This housing joins a robot's upper arm to its rolling forearm and holds both drives. Datum: on the forearm's axis, above the elbow pivot; x forward, z up.
- The pivot runs parallel to y at z −187. Its reducer seats at y −55: spigot 174, sixteen M8 on a 190 circle. Its motor seats at y 30: spigot 110, four M8 on 145.
- The forearm's reducer seats at x 110: spigot 126, sixteen M6 on 146. Its motor seats at x 20, z −57, pointing back: spigot 50, four M5 on 70.
- A 35 × 47 × 7 shaft seal round a cable tube keeps the front gear grease from the cables behind.
- Two buffers on the upper arm, 45 mm across and centred on y −74.5, end the 160° of travel, with 25 kN, 131 mm from the pivot.
- A socket plate, 38 by 100, sits on the far side at y 84.
- A lid closes the back at x −30, with five M4 on a 148 circle. A cable clamp sits at x 68, y 44, z −93, on two M5 24 apart.
- Weight here loads the shoulder. 100 a year.

Two crossing drives call for two crossing hollows, so this is a sand casting with two cores. Aluminium A356 in T6 keeps weight off the shoulder.

A barrel of 160 mm lies along the forearm's axis and a drum of 210 mm along the pivot, with a neck between them. The drum, with its draft, leaves 17 mm of metal round its 174 mm bore and the barrel 17 mm round its 126 mm bore, which gives the reducers' threads a body. The M8 threads there are 20 mm deep, 2.5 diameters, because aluminium strips sooner than iron.

A bulkhead crosses the barrel, 16 mm thick and 14 mm at the motor's seat. The forearm's motor sits on its back and the shaft seal in its front, so one wall parts grease from cables. Two lugs grow from the housing to meet the buffers, flat but for 1.5° of draft, which the polyurethane takes up; each takes 25 kN × 0.131 m = 3.3 kN m. Two pads on the barrel's roof have M6 threads. All seats are milled or bored after heat treatment, but for the cable clamp's, which stays as cast.

CAD program (CadQuery, mm):

```python
"""Elbow housing."""

import math
import cadquery as cq

ARM_Y = -53
ELBOW_OFFSET, FOREARM_Y = 187, 25   # J3 to J4; the forearm's plane
ARM_LEAN = 36
FOREARM_DIP = 43.5
STOCK, DRAFT, LEAD = 3, 1.5, 0.5    # machining stock, draft, lead-in chamfer
MILLED = 0.05                       # on seats too wide for the boring head: the middle of H9, so none comes out tight
PITCH = {4: 0.7, 5: 0.8, 6: 1, 8: 1.25, 10: 1.5}
TAP_DRILL = {4: 3.3, 5: 4.2, 6: 5, 8: 6.8, 10: 8.5}
DRILL_POINT = 140
WAYS = {"+X": (1, 0, 0), "-X": (-1, 0, 0), "+Y": (0, 1, 0), "-Y": (0, -1, 0), "+Z": (0, 0, 1), "-Z": (0, 0, -1)}


def side(way, x=0, y=0, z=0):
    """The plane through a point that looks along an axis."""
    return cq.Plane((x, y, z), WAYS["+Y" if "X" in way else "+X"], WAYS[way])


def polar(r, angle):
    return r * math.cos(math.radians(angle)), r * math.sin(math.radians(angle))


def circle_of(count, d, first=0):
    return [polar(d / 2, first + 360 * k / count) for k in range(count)]


def swung(points, angle):
    """The same corners, turned about the origin."""
    c, s = polar(1, angle)
    return [(x * c - y * s, x * s + y * c, *radius) for x, y, *radius in points]


def outline(points, plane):
    """A face through (x, y) corners; a third number rounds that corner."""
    face = cq.Face.makeFromWires(cq.Wire.makePolygon([cq.Vector(p[0], p[1], 0) for p in points], close=True))
    for x, y, r in (p for p in points if len(p) == 3):
        corner = min(face.Vertices(), key=lambda v: (v.Center() - cq.Vector(x, y, 0)).Length)
        face = face.fillet2D(r, [corner])
    return cq.Workplane(plane).newObject([face.moved(cq.Location(plane))])


def oblong(w, h, r, plane):
    """A rectangle, with round corners if r is given."""
    radius = (r,) if r else ()
    return outline([(x * w / 2, y * h / 2, *radius) for x, y in ((-1, -1), (1, -1), (1, 1), (-1, 1))], plane)


def turned(points, plane):
    """Revolves (radius, height) corners about the plane's normal."""
    return outline(points, cq.Plane(plane.origin, plane.xDir, plane.yDir * -1)).revolve(360, (0, 0), (0, 1))


def cylinder(d, z0, z1):
    return [(0, z0), (d / 2, z0), (d / 2, z1), (0, z1)]


def block(w, h, z0, z1, r, plane):
    base = cq.Plane(plane.origin + plane.zDir * z0, plane.xDir, plane.zDir)
    return oblong(w, h, r, base).extrude(z1 - z0)


def drafted(profile, up, down=0, angle=DRAFT):
    """A body that narrows both ways from its profile, which lies on the parting."""
    body = profile.extrude(up, taper=angle)
    return body.union(profile.extrude(-down, taper=angle)) if down else body


def lying(points):
    """A body turned about x, whose axis lies in the parting: its ends fall away from the parting by a degree."""
    r, z0, z1 = max(p[0] for p in points) + 1, points[0][1] + 0.2, points[-1][1] - 0.2
    return turned(points, side("+X")).intersect(drafted(oblong(z1 - z0, 3 * r, 0, side("+Y", (z0 + z1) / 2)), r, r, 1))


def blended(body, feature, radius):
    """Joins a feature to the body and fillets the seam that it makes."""
    def on_seam(edge):
        middle = cq.Vertex.makeVertex(*edge.positionAt(0.5).toTuple())
        return all(middle.distance(part.val()) < 1e-3 for part in (body, feature))

    return body.union(feature).edges().filter(on_seam).fillet(radius)


def bore(plane, d, depth, lead=LEAD, above=0.01):
    """A round seat under the plane."""
    r = d / 2
    mouth = [(r, -lead), (r + lead, 0), (r + lead, above)] if lead else [(r, above)]
    return turned([(0, -depth), (r, -depth), *mouth, (0, above)], plane)


def holes(plane, points, d, drill_d, depth, drilled_depth, through=False, sink=(0, 0), above=0.01):
    """Like holes under the plane; sink is a counterbore's diameter and depth."""
    r, core = d / 2, drill_d / 2
    if through:
        foot = [(0, -depth), (r, -depth)]
    else:
        point = core / math.tan(math.radians(DRILL_POINT / 2))
        foot = [(0, -drilled_depth - point), (core, -drilled_depth), (core, -depth), (r, -depth)]
    wide, sunk = sink
    mouth = [(r, -sunk), (wide / 2, -sunk), (wide / 2, above)] if wide else [(r, above)]
    tool = turned([*foot, *mouth, (0, above)], cq.Plane.XY()).val()
    return cq.Workplane(plane).pushPoints(points).eachpoint(lambda loc: tool.moved(loc), True)


def tapped(plane, points, m, depth, through=False, **more):
    return holes(plane, points, m, TAP_DRILL[m], depth, depth + 2 * PITCH[m], through, **more)


def zero_holes(plane, points=((0, 0),)):
    """A gauge is doweled into two of these on one link; its plunger enters a third on the next link when their axis stands at its zero."""
    return holes(plane, list(points), 4, 3.8, 5, 6, above=1)


J3_MOTOR_SPIGOT, J3_MOTOR_POINTS = 110, circle_of(4, 145, 45)
J4_MOTOR_SPIGOT, J4_MOTOR_POINTS = 50, circle_of(4, 70, 45)
J3_REDUCER_BACK, J3_REDUCER_LENGTH, J3_REDUCER_SPIGOT = 58, 86, 174
J3_REDUCER_POINTS = circle_of(16, 190, 180 / 16)
J4_REDUCER_BACK, J4_REDUCER_LENGTH, J4_REDUCER_SPIGOT = 40, 70, 126
J4_REDUCER_POINTS = circle_of(16, 146, 180 / 16)
BUFFER_D = 45
BUFFER_H = 55
OVERRUN = 2                                                                              # each stop lies just past the controller's range
DOG_H = 57
DOG_FACE, DOG_TILT = BUFFER_D / 2, 15                                                    # a dog on the upper arm holds the buffers; its two faces lean so that a buffer follows the joint's circle
DOG_AXIS = DOG_H - BUFFER_D / 2


def beside_dog(r):
    """The far end of a buffer whose other end lies on a dog at radius r, in a frame turned DOG_TILT from the dog."""
    x, y = polar(r, DOG_TILT)
    return x, DOG_FACE + BUFFER_H - y


ELBOW_UNDER = 31
ELBOW_SEAT = 35
CLAMP_PITCH = 24
J3_DOG_R = 136
BARREL_D, BARREL_BACK, BARREL_FRONT, J3_DRUM_D = 160, -30, 110, 210
J3_FACE_Y = ARM_Y - ELBOW_SEAT - FOREARM_Y
J3_SEAT_Y, J3_MOTOR_Y = J3_FACE_Y + J3_REDUCER_BACK, 30
J4_MODULE, J4_PINION_Z, J4_WHEEL_Z = 1.5, 30, 46
J4_MOTOR_X, J4_MOTOR_Z, BULKHEAD_X = 20, -J4_MODULE * (J4_PINION_Z + J4_WHEEL_Z) / 2, 34
J4_TUBE_D, J4_SEAL = 35, (35, 47, 7)
BARREL_PADS, BARREL_PAD_Z, BARREL_PLUGS = (-5, 84), 87, (6, 74)
LID_POINTS = [polar(74, a) for a in (30, -30, -90, -150, -210)]
INLET_X, INLET_Y, INLET_PLATE, INLET_WINDOW = -7, 84, (38, 100, 3), (24, 68)             # three sockets part the trunk from the elbow's and the wrist's leads
INLET_SEAT = side("+Y", INLET_X, INLET_Y)
INLET_POINTS = circle_of(2, 86, 90)
J3_SPAN, J3_FOLD = 160, 2
J3_FOLDED = ARM_LEAN + FOREARM_DIP - 90 + J3_FOLD
J3_BUFFER_Y = ARM_Y - FOREARM_Y - ELBOW_UNDER + DOG_AXIS
J3_LUG_TIP, J3_LUG_ROOT = 16, 52                                                         # the two lugs that J3's buffers meet
J3_SEAT = side("-Y", 0, J3_SEAT_Y, -ELBOW_OFFSET)
J3_MOTOR_SEAT = side("+Y", 0, J3_MOTOR_Y, -ELBOW_OFFSET)
J4_MOTOR_SEAT = side("-X", J4_MOTOR_X, 0, J4_MOTOR_Z)
J3_PLUGS = tapped(J3_MOTOR_SEAT, circle_of(2, 152), 10, 27, True)                        # grease inlet and outlet
J4_PORTS = [tapped(side(way, x, y), [(0, 0)], 10, 25, True, sink=(18, 1.5), above=1) for way, x, y in (("-Y", BARREL_PLUGS[1], -BARREL_D / 2), ("+Y", BULKHEAD_X + 8, BARREL_D / 2))]
SPARE_PORT = tapped(side("-Y", BARREL_PLUGS[0], -BARREL_D / 2), [(0, 0)], 10, 12, sink=(18, 1.5), above=1)
ELBOW_JIG_HOLES = [J3_PLUGS, tapped(side("+Y", 68, 44, -93), circle_of(2, CLAMP_PITCH, 90 + 10), 5, 13),
                   zero_holes(side("-X", 0.5 - J3_DRUM_D / 2, -25, -ELBOW_OFFSET)), zero_holes(side("+Z", z=BARREL_PAD_Z), [(x, 0) for x in BARREL_PADS])]
ELBOW_CUTS = [
    turned(cylinder(176, 0, 8), side("+X", BARREL_FRONT)),
    bore(side("+X", BARREL_FRONT), J4_REDUCER_SPIGOT + MILLED, J4_REDUCER_LENGTH - J4_REDUCER_BACK + 2, 1),
    bore(side("+X", BULKHEAD_X), J4_SEAL[1], J4_SEAL[2], above=2),
    bore(side("+X", BULKHEAD_X - J4_SEAL[2]), J4_TUBE_D + 2, 12, 0),
    tapped(side("+X", BARREL_FRONT), J4_REDUCER_POINTS, 6, 16),
    turned(cylinder(176, 0, 8), side("-X", BARREL_BACK)),
    block(70, 68, 0, J4_MOTOR_X - BARREL_BACK + 38, 10, J4_MOTOR_SEAT),
    bore(J4_MOTOR_SEAT, J4_MOTOR_SPIGOT, 10),
    tapped(J4_MOTOR_SEAT, J4_MOTOR_POINTS, 5, 10),
    tapped(side("-X", BARREL_BACK), LID_POINTS, 4, 10),
    turned(cylinder(214, 0, STOCK + 1), J3_SEAT),
    bore(J3_SEAT, J3_REDUCER_SPIGOT + MILLED, J3_REDUCER_LENGTH - J3_REDUCER_BACK + 2, 1),
    tapped(J3_SEAT, J3_REDUCER_POINTS, 8, 20),
    *J4_PORTS, SPARE_PORT,
    turned(cylinder(186, 0, 16), J3_MOTOR_SEAT),
    bore(J3_MOTOR_SEAT, J3_MOTOR_SPIGOT + MILLED, 8),
    tapped(J3_MOTOR_SEAT, J3_MOTOR_POINTS, 8, 17),
    block(INLET_PLATE[0] + 12, INLET_PLATE[1] + 12, 0, STOCK + 1, 10, INLET_SEAT),
    block(*INLET_WINDOW, -28, 0, 10, INLET_SEAT),
    tapped(INLET_SEAT, INLET_POINTS, 4, 10),
    *[block(30, 130, 0, 5, 10, side("+Z", x, 0, BARREL_PAD_Z)) for x in BARREL_PADS],
    tapped(side("+Z", z=BARREL_PAD_Z), [(x, y) for x in BARREL_PADS for y in (-40, 40)], 6, 12), *ELBOW_JIG_HOLES]


def j3_lug(dog_angle, way):
    """Its face lies on a buffer, flat but for the draft, when the upper arm stands at that angle."""
    x, y = beside_dog(J3_DOG_R)
    face, tip = y + J3_BUFFER_Y * math.tan(math.radians(DRAFT)), x + BUFFER_D / 2 + 2
    flank = [(70, face), (tip, face, 3), (tip, face + J3_LUG_TIP, 8), (102, face + J3_LUG_TIP + 8, 20), (70, face + J3_LUG_ROOT), (45, face + J3_LUG_ROOT - 10)]
    j3 = side("-Y", z=-ELBOW_OFFSET)
    lug = drafted(outline(swung([(u, way * v, *r) for u, v, *r in flank], dog_angle + way * DOG_TILT), j3), BUFFER_D / 2 - J3_BUFFER_Y)
    return lug.cut(turned([(0, -J3_SEAT_Y + STOCK), (J3_DRUM_D / 2 + 2.5, -J3_SEAT_Y + STOCK), (J3_DRUM_D / 2 + 4, 110), (0, 110)], j3))


def elbow_body():
    elbow = lying(cylinder(BARREL_D, BARREL_BACK - 4, BARREL_FRONT + 4))
    for x in BARREL_PADS:
        pad = drafted(oblong(22, 60, 0, side("-Y", x, 0, BARREL_PAD_Z + 4 - 30)), 52, 52)
        pad = pad.edges().filter(lambda e: abs(e.Center().y) > 50 and e.Length() > 30).fillet(7)
        elbow = blended(elbow, pad, 4)
    neck = drafted(outline([(-25, -20), (102, -20), (102, -82, 20), (56, -132, 12), (-25, -96, 12)], side("-Y")), 48, 44)
    neck = neck.faces("<Y or >Y").edges().fillet(8)
    elbow = blended(elbow, neck, 4)
    drum = turned([(0, J3_SEAT_Y - STOCK), (J3_DRUM_D / 2 - 1.5, J3_SEAT_Y - STOCK), (J3_DRUM_D / 2, 0), (J3_DRUM_D / 2 - 0.5, 12, 6), (88, 20, 4),
                   (86, J3_MOTOR_Y + STOCK), (0, J3_MOTOR_Y + STOCK)], side("+Y", 0, 0, -ELBOW_OFFSET))
    inlet = drafted(oblong(INLET_PLATE[0] + 2, INLET_PLATE[1] + 3, 6, side("+Y", INLET_X, 50)), INLET_Y + STOCK - 50)
    return (
        elbow.union(drum)
        .union(inlet)
        .union(j3_lug(J3_FOLDED + OVERRUN, 1))
        .union(j3_lug(J3_FOLDED - J3_SPAN - OVERRUN, -1))
    )


def elbow_cores():
    barrel = (
        lying([(0, BARREL_BACK - 45), (67, BARREL_BACK - 45), (67, J4_MOTOR_X - 2, 5), (14, J4_MOTOR_X - 2), (14, BULKHEAD_X), (56, BULKHEAD_X, 5),
               (56, BARREL_FRONT + 45), (0, BARREL_FRONT + 45)])
        .union(block(62, 62, 2, J4_MOTOR_X - BARREL_BACK + 6, 8, side("-X", J4_MOTOR_X, 0, J4_MOTOR_Z + 1)))
        .union(turned([(0, -3), (22, -3), (22, 7), (27, 9), (27, 38, 3), (0, 38)], side("+X", J4_MOTOR_X, 0, J4_MOTOR_Z)))
        .cut(block(30, 22, -21, 0, 5, side("-Y", BARREL_PLUGS[0] + 4, -BARREL_D / 2)))
    )
    drum = turned([(0, -100), (81, -100), (83, J3_SEAT_Y - STOCK), (83, -23, 2), (90, -19, 4), (90, 5, 10), (51, 7, 4), (51, 40), (49, 70), (0, 70)],
                  side("+Y", 0, 0, -ELBOW_OFFSET))
    return barrel, drum


elbow = elbow_body()
for tool in (*elbow_cores(), *ELBOW_CUTS):
    elbow = elbow.cut(tool)

result = elbow
```
